Design the open box that carries a toy drone's battery and slides into its belly from behind. It must come out by hand at a pull of about 10 N.

Nose to +x, floor at z = 0, mm.

- The bay is 22 wide, with its roof at z = 30 and its front wall from x = 15.2 to 16.2. Pads under the roof, from x = 8 to 13, reach down to z = 29.85 over the box's side walls and keep its nose from rising. Above a sill at z = 22.1 that wall is open from y = -8.75 to 3.15 and from 5.05 to 8.75.
- Ledges at z = 28.75 carry the box, from x = -14.8 to -0.15. Notches behind them, out to y = ±12.2, let it drop out after 16 of travel.
- Outside, it continues the rounded belly, lowest at z = 18.3, and the tail at x = -35.
- Inside go a pouch cell 31 x 18 x 7 on 1.5 foam, with a 6 long head aft that starts 2.6 above the pouch's underside, and a socket 3.6 high at z = 26.9 with a 9.2 x 0.9 flange at x = 12.9. As the box slides out, the socket draws off two 1.0 pins fixed in the drone.
- A flat lid closes the top for good.

The loaded box weighs 13 g. Yearly need: 100,000.

The box has to slide, latch and look like part of the belly. I mould it in ABS, with 1.0 mm walls and 0.2 mm of play on each side of the bay.

Two ears, 5.6 mm long, ride on the ledges. At the front, two tabs reach 1.8 mm forward through the wall's openings and rest over the sill, so the nose cannot drop.

Between the tabs, a 5 mm wide tongue is freed by a slit on each side. Its barb hangs 0.7 mm below the sill, in front of the wall. A 33° ramp lifts it at a pull of about 10 N, so the user needs no button. The socket's grip on its two pins comes on top of that, so as drawn the box takes more than the 10 N asked for. The barb must become shallower: at 0.5 mm the latch takes 10 x 0.5 / 0.7 = 7 N, which leaves 3 N for the pins. Friction will spread the sum, and it needs a test with the pins in place. The tool's core shuts off over the tongue, which avoids a slide.

Inside, a flat bed takes the foam, a rib stops the pouch aft, and a pocket holds the socket's flange with 0.04 mm of play. The side walls are cut down to seat the lid. Three raised bars and an arrow underneath give the finger a grip.

The part in build123d (millimetres):

```python
"""Battery tray."""

import math
from functools import cache
from build123d import *

PITCH = 70  # motor to motor, both ways
WALL = 1.0
SHUT_OFF = 3
SEAM = 30
UNDER = 26
EDGE = 0.35  # broken edge round deck and underside
EGG_X, EGG_A, EGG_B, EGG_BLUNT = -3.9, 29.6, 20.3, 0.12  # canopy outline: middle, half length, half width, bluntness of the nose
ARM_ANGLE = 21.5
WAIST_R = 43  # bow between two arms, on their centre line
SEAM_PLAN = (1.8, 3.7, -2.9, 2.3)
UNDER_PLAN = (0.9, 2.9, -0.8, 3.3)
BELLY_DEEP, BELLY_FULL = 7.7, 2.5
BAY_FRONT, BAY_HALF, BAY_CORNER = 15.2, 11, 2
SLIDE_PLAY = 0.2
NOSE_PAD_X = (8, 13)
EAR_FRONT, EAR_L, EAR_OUT = -0.2, 5.6, 11.9
TRAY_TOP, TRAY_FRONT = SEAM - SLIDE_PLAY, BAY_FRONT - 0.3
SILL_Z = 22.1
TAB_Y, TAB_W, TAB_OUT = 6.9, 3.4, 1.8
TONGUE_ROOT, TONGUE_W, TONGUE_TIP, SLIT_W = 11.3, 5, 18.8, 1.0
TONGUE_T, BARB, BARB_RAMP = 1.2, 0.7, 33  # thickness, depth below the sill, and the slope by which a pull of about 10 N lifts it
GRIP_X, GRIP_PITCH, GRIP_W = 8.5, 1.2, 6
DIRECTOR = 0.2
WELD_RUNS = [(-28, EAR_FRONT - EAR_L), (EAR_FRONT, NOSE_PAD_X[0] - 1)]  # lengths of each side wall that the lid is welded on
CELL_L = 31
CELL_X = -4.6
CELL_Z = 21
CELL_HEAD_Z = 2.6
CELL_PAD_T = 1.5
SOCKET_Z = 26.9
SOCKET_H = 3.6
SOCKET_REAR = 12.9
SOCKET_FLANGE, SOCKET_PLAY = (0.9, 9.2), 0.04  # in its pocket
HALF = PITCH / 2
ARM = Location((HALF, HALF, 0), (0, 0, ARM_ANGLE))  # front left arm; -x runs toward the body


def egg_point(t, grow=0.0):
    return Vector(EGG_X + (EGG_A + grow) * math.cos(t), (EGG_B + grow) * math.sin(t) * (1 + EGG_BLUNT * math.cos(t)))


def egg_tangent(t, grow=0.0):
    return (egg_point(t + 1e-4, grow) - egg_point(t - 1e-4, grow)).normalized()


def egg(grow, z, size=1.0):
    """The body's outline at height z, shrunk toward the rotors' middle by size."""
    return Wire([Edge.make_spline([egg_point(k * math.pi / 10, grow) * size + Vector(0, 0, z) for k in range(20)], periodic=True)])


def dome(grow, z, high, full):
    """A dome on the egg at height z; a negative height hangs down."""
    turns = [math.radians(a) for a in (5, 14, 25, 37, 49, 61, 72, 83)]
    sizes = [(math.cos(a) ** (2 / full), math.sin(a) ** (2 / full)) for a in turns]
    (size_0, rise_0), rise_1 = sizes[0], sizes[-1][1]
    return Solid.make_loft([egg(grow, z + high * (rise - rise_0) / (rise_1 - rise_0), size / size_0) for size, rise in sizes])


def arm_point(along, across, z=0.0, sx=1, sy=1):
    """A point of an arm: along from the motor toward the body, across toward the outside."""
    p = (ARM * Pos(-along, across, z)).position
    return Vector(sx * p.X, sy * p.Y, p.Z)


def plan(z, grow, outer, inner, armpit):
    """The outline of body and arms at height z."""
    across = arm_point(0, 1) - arm_point(0, 0)
    corners = {}
    for sx in (1, -1):  # the armpit's arc touches the egg and the arm's inner edge
        normal, on_edge = Vector(sx * across.X, across.Y), arm_point(0, inner, 0, sx)
        near, far = math.acos(-EGG_X / EGG_A), math.pi / 2 - sx * 1.2
        for _ in range(40):
            t = (near + far) / 2
            centre = egg_point(t, grow) + egg_tangent(t, grow).cross(Vector(0, 0, 1)) * armpit
            near, far = (t, far) if (on_edge - centre).dot(normal) < armpit else (near, t)
        corners[sx] = (t, centre - Vector(sx * armpit, 0), centre + normal * armpit)
    bow = WAIST_R - outer
    bow_centre = Vector(0, HALF - HALF * math.tan(math.radians(ARM_ANGLE)) + WAIST_R / across.Y)
    with BuildLine() as line:
        for sx, (t, apex, touch) in corners.items():
            steps = [t * k / 6 if sx > 0 else math.pi + (t - math.pi) * k / 6 for k in range(-6, 7)]
            Spline([egg_point(s, grow) for s in steps], tangents=[egg_tangent(s, grow) * sx for s in (steps[0], steps[-1])])
            for sy in (1, -1):
                side = lambda p: Vector(p.X, sy * p.Y)
                ThreePointArc(side(egg_point(t, grow)), side(apex), side(touch))
                Polyline(side(touch), arm_point(0, inner, 0, sx, sy), arm_point(0, outer, 0, sx, sy), side(bow_centre - Vector(sx * across.X, across.Y) * bow))
        for sy in (1, -1):
            ThreePointArc(*[(k * across.X * bow, sy * (bow_centre.Y - (across.Y if k else 1) * bow)) for k in (-1, 0, 1)])
    return Wire(line.edges()).moved(Pos(0, 0, z))


def level(face_z, face_plan, z, inset=0.0):
    """The plan at height z of the wall that leans from the seam to deck or underside, moved in by inset."""
    f = (z - SEAM) / (face_z - SEAM)
    grow, outer, inner, armpit = (a + (b - a) * f for a, b in zip(SEAM_PLAN, face_plan))
    slant = math.hypot(1, (face_plan[2] - SEAM_PLAN[2]) / (face_z - SEAM))
    return plan(z, grow - inset * 1.02, outer - inset * 1.02, inner + inset * slant, armpit + inset)


@cache
def hull(face_z, face_plan):
    """Body and arms between the seam and the deck or underside."""
    way = math.copysign(1, face_z - SEAM)
    return Solid.make_loft([level(face_z, face_plan, SEAM), level(face_z, face_plan, face_z - way * EDGE), level(face_z, face_plan, face_z, EDGE * 0.7)], ruled=True)


@cache
def hull_room(face_z, face_plan):
    way = math.copysign(1, face_z - SEAM)
    return Solid.make_loft([level(face_z, face_plan, SEAM, WALL), level(face_z, face_plan, face_z - way * WALL, WALL)], ruled=True)


@cache
def belly():
    return dome(0.1, UNDER + 0.2, -BELLY_DEEP - 0.2, BELLY_FULL)


@cache
def belly_room():
    return dome(0.2 - WALL, UNDER + WALL + 0.1, -BELLY_DEEP - 0.1, BELLY_FULL + 0.2)


def block(x0, x1, y0, y1, z0, z1, taper=0.0, radius=0.0):
    """A block that stands on z0 and narrows toward z1, up or down."""
    with BuildPart() as part:
        with BuildSketch(Plane.XY.offset(z0)):
            with Locations(((x0 + x1) / 2, (y0 + y1) / 2)):
                RectangleRounded(abs(x1 - x0), abs(y1 - y0), radius) if radius else Rectangle(abs(x1 - x0), abs(y1 - y0))
        extrude(amount=z1 - z0, taper=taper)
    return part.part


def both(shape):
    return [shape, shape.mirror(Plane.XZ)]


EAR_Z = TRAY_TOP - WALL
TRAY_HALF = BAY_HALF - SLIDE_PLAY
LID_Z = TRAY_TOP - WALL
REBATE_Z = LID_Z - DIRECTOR
CELL_REAR, CELL_FRONT = CELL_X - CELL_L / 2, CELL_X + CELL_L / 2


def tray_block(inset):
    return block(-45, TRAY_FRONT - inset, -TRAY_HALF + inset, TRAY_HALF - inset, TRAY_TOP, 17, 0.6, BAY_CORNER - inset - 0.2)


@cache
def tray_outside():
    with BuildPart() as grip:
        with BuildSketch(Plane.XY.offset(17)):
            with Locations(*[(GRIP_X + k * GRIP_PITCH, 0) for k in range(3)]):
                SlotOverall(GRIP_W, 0.6, rotation=90)
            Polygon((GRIP_X - 1, GRIP_W / 2 - 0.4), (GRIP_X - 3.8, 0), (GRIP_X - 1, 0.4 - GRIP_W / 2), align=None)
        extrude(amount=3)
        add(Pos(0, 0, -0.25) * belly(), mode=Mode.INTERSECT)
    with BuildPart() as tray:
        add(hull(UNDER, UNDER_PLAN))
        add(belly())
        add(tray_block(0), mode=Mode.INTERSECT)
        add(grip.part)
        add(both(block(EAR_FRONT - EAR_L, EAR_FRONT, TRAY_HALF - 0.5, EAR_OUT, EAR_Z, TRAY_TOP)))
        add(both(block(TRAY_FRONT - 1.7, TRAY_FRONT + TAB_OUT, TAB_Y - TAB_W / 2, TAB_Y + TAB_W / 2, TRAY_TOP, SILL_Z + 0.1, 0.6, 1.4)))
        catch, under = BAY_FRONT + WALL + 0.05, SILL_Z + 0.1
        crest = catch + (BARB + 0.1) / math.tan(math.radians(BARB_RAMP))
        with BuildSketch(Plane.XZ):  # latch tongue with its barb
            Polygon((TRAY_FRONT - 0.6, under), (catch, under), (crest, SILL_Z - BARB), (crest + 0.15, SILL_Z - BARB), (TONGUE_TIP, under + 0.1),
                    (TONGUE_TIP, under + TONGUE_T), (TRAY_FRONT - 0.6, under + TONGUE_T), align=None)
        extrude(amount=TONGUE_W / 2, both=True)
    return tray.part


@cache
def tray_room():
    gap, seat = TONGUE_W / 2 + SLIT_W, SOCKET_Z - SOCKET_H / 2 - 0.02
    thick, half = SOCKET_FLANGE[0] + SOCKET_PLAY, SOCKET_FLANGE[1] / 2 + SOCKET_PLAY
    with BuildPart() as room:
        add(hull_room(UNDER, UNDER_PLAN))
        add(belly_room())
        add(tray_block(WALL), mode=Mode.INTERSECT)
        for rear, front in WELD_RUNS:  # seats for the lid's wings
            add(both(block(rear, front, TRAY_HALF - WALL - 0.3, TRAY_HALF + 0.3, TRAY_TOP, REBATE_Z, SHUT_OFF)))
        # A flat bed for the cell's foam, a rib that stops the pouch aft, and the pocket for the socket's flange
        add(block(-30, TONGUE_ROOT, -12, 12, 18, CELL_Z - CELL_PAD_T), mode=Mode.SUBTRACT)
        add(block(CELL_REAR - 1.2, CELL_REAR - 0.2, -12, 12, 19, CELL_Z + CELL_HEAD_Z - 0.3, 0.5), mode=Mode.SUBTRACT)
        add(both(block(CELL_FRONT + 0.3, TRAY_FRONT, gap + 0.25, half + WALL + 0.1, 19, SOCKET_Z + 0.25, 0.5)), mode=Mode.SUBTRACT)
        add(block(SOCKET_REAR - 0.02, SOCKET_REAR + thick - 0.02, -half, half, seat, SOCKET_Z + 0.5, -0.5))
        add(block(TRAY_FRONT - TONGUE_T - 0.15, TRAY_FRONT, -gap + 0.5, gap - 0.5, 19, SILL_Z + TONGUE_T + 0.5, 0.5), mode=Mode.SUBTRACT)  # the tongue's upright
        add(block(SOCKET_REAR + 0.1, TONGUE_TIP + 1, -gap - 0.55, gap + 0.55, TRAY_TOP, SILL_Z + 0.1 + TONGUE_T, SHUT_OFF))
        with BuildSketch(Plane.XY.offset(SILL_Z + TONGUE_T + 0.2)):
            with Locations(((TONGUE_ROOT + TONGUE_TIP + 0.5) / 2, 0)), GridLocations(0, TONGUE_W + SLIT_W - 0.04, 1, 2):
                SlotOverall(TONGUE_TIP + 0.5 - TONGUE_ROOT, SLIT_W + 0.35)
        extrude(amount=-5.2, taper=SHUT_OFF)
    return room.part


with BuildPart() as tray:
    add(tray_outside())
    add(tray_room(), mode=Mode.SUBTRACT)

result = tray.part
```
